A gearmotor of 1.6 kg, 92 mm long, must stand on a flat base with its shaft level and 104 mm above it. Its flange is 70 mm square with a 24 mm pilot and four M5 threads on an 82 mm circle, at 45 degrees. The base offers three M5 clearance holes 27 mm apart and two 4 mm dowels at 17 mm to either side of the shaft, standing 7 mm high. All five lie in a line 5 mm in front of the flange. A rotating coupling begins 10.5 mm in front of it. A microswitch beside the coupling takes M3 screws, seen from the coupling, at 2.1 to the right and 31.9 below the shaft, and at 20.1 to the left and 21.6 below. The motor delivers up to 2.5 N m and gives off heat. Yearly need: 300.

One upright plate of 6061 aluminium does the job and leads the motor's heat down into the base. It is 70 mm wide like the flange and 10 mm thick. That stays 0.5 mm clear of the coupling and leaves 2.5 mm on each side of the M5 threads in its foot.

Strength is no issue: the overhung motor makes about 0.7 N m, or 0.9 MPa where the pilot hole leaves 46 x 10 mm.

The pilot hole and the four 5.5 mm screw holes are milled in one set-up with the outline, so the shaft stands true to the foot. The foot has three M5 threads 11 mm deep, a reamed hole for one dowel and a slot for the other. The hole places the plate and the slot only aligns it, so the dowels' distance need not be exact. The two M3 holes carry the switch directly.

The model, in build123d:

```python
"""Motor plate. About the motor's axis; z runs from the motor toward the coupling, y up, and the base lies at y = -104."""

from math import atan2, cos, degrees, radians, sin, tan
from build123d import *

X, Y, Z = Vector(1, 0, 0), Vector(0, 1, 0), Vector(0, 0, 1)
UP = (Align.CENTER, Align.CENTER, Align.MIN)
PITCH = {2.5: 0.45, 3: 0.5, 4: 0.7, 5: 0.8}
CLEAR = {3: 3.4, 4: 4.5, 5: 5.5}
LEAD = 0.3  # lead-in on shafts and bores
DOWEL_D = 4
DOWEL_DEPTH = 7.5
DOWEL_SLOT, DOWEL_FLOAT = 4.03, 0.5  # the second of a pair stands in a slot that points at the first, with so much room each way


def polar(r, angle):
    return Vector(r * cos(radians(angle)), r * sin(radians(angle)))


FOOT_H = 8
BASE_T = 3.04
FLOOR = FOOT_H + BASE_T
CAM_X = -86
CAM_Z = 115
MOTOR_Y = 21
MOTOR_W = 70
MOTOR_PILOT = 24
MOTOR_PLATE_T = 10
MOTOR_HOLES = [polar(41, 45 + 90 * i) for i in range(4)]
MOTOR_PLATE_SCREWS = [(CAM_X + x, MOTOR_Y - MOTOR_PLATE_T / 2) for x in (-27, 0, 27)]
MOTOR_PLATE_DOWELS, MOTOR_PLATE_SOLE = [(-17, 0), (17, 0)], Plane((0, FLOOR - CAM_Z, MOTOR_PLATE_T / 2), X, Y)
SWITCH_HUB_D = 24
SWITCH_HOLES = [(-2.1, 19.9), (20.1, 9.6)]


def at(origin, way=Z, x_dir=None):
    """A place whose z axis points along way."""
    way = Vector(way)
    return Plane(origin, x_dir or (Y if abs(way.X) > 0.9 else X - way * way.X), way).location


def block(x0, x1, y0, y1, z0, z1, mode=Mode.ADD):
    with Locations(((x0 + x1) / 2, (y0 + y1) / 2, (z0 + z1) / 2)):
        Box(abs(x1 - x0), abs(y1 - y0), abs(z1 - z0), mode=mode)


def hole(origin, way, d, depth, lead=0, blind=False):
    """A hole from origin along way, with a lead-in at its mouth and the drill's point if it is blind."""
    with Locations(at(origin, way)):
        Cylinder(d / 2, depth, align=UP, mode=Mode.SUBTRACT)
        if lead:
            Cone(d / 2 + lead, d / 2, lead, align=UP, mode=Mode.SUBTRACT)
        if blind:
            with Locations((0, 0, depth)):
                Cone(d / 2, 0, d / 2 / tan(radians(59)), align=UP, mode=Mode.SUBTRACT)


def tapped(origin, way, size, depth):
    """A blind thread, drilled two pitches deeper."""
    hole(origin, way, size, depth)
    hole(origin, way, size - PITCH[size], depth + 2 * PITCH[size], blind=True)


def reamed(origin, way, d, depth):
    """A blind H7 hole, drilled 1 mm deeper."""
    hole(origin, way, d, depth, LEAD)
    hole(origin, way, d - 0.2, depth + 1, blind=True)


def dowel_slot(first, second):
    way = Vector(second) - Vector(first)
    with BuildSketch() as sketch:
        with Locations(second):
            SlotCenterToCenter(2 * DOWEL_FLOAT, DOWEL_SLOT, rotation=degrees(atan2(way.Y, way.X)))
    return sketch.sketch


def dowelled(first, second, sole=Plane.XY):
    """Seats of two dowels: the hole places the piece and the slot aligns it."""
    reamed(sole.from_local_coords(first), sole.z_dir, DOWEL_D, DOWEL_DEPTH)
    extrude(sole * dowel_slot(first, second), DOWEL_DEPTH, mode=Mode.SUBTRACT)


half, low = MOTOR_W / 2, FLOOR - CAM_Z
with BuildPart() as p:
    block(-half, half, low, half, 0, MOTOR_PLATE_T)
    fillet(p.edges().filter_by(Axis.Z).group_by(Axis.Y)[-1], 5)
    hole((0, 0, 0), Z, MOTOR_PILOT, MOTOR_PLATE_T)
    for place in MOTOR_HOLES:
        hole(place, Z, CLEAR[5], MOTOR_PLATE_T)
    for x, y in SWITCH_HOLES:
        hole((-x, -y - SWITCH_HUB_D / 2, 0), Z, 3, MOTOR_PLATE_T)
    for x, _ in MOTOR_PLATE_SCREWS:
        tapped((x - CAM_X, low, MOTOR_PLATE_T / 2), Y, 5, 11)
    dowelled(*MOTOR_PLATE_DOWELS, MOTOR_PLATE_SOLE)

result = p.part
```
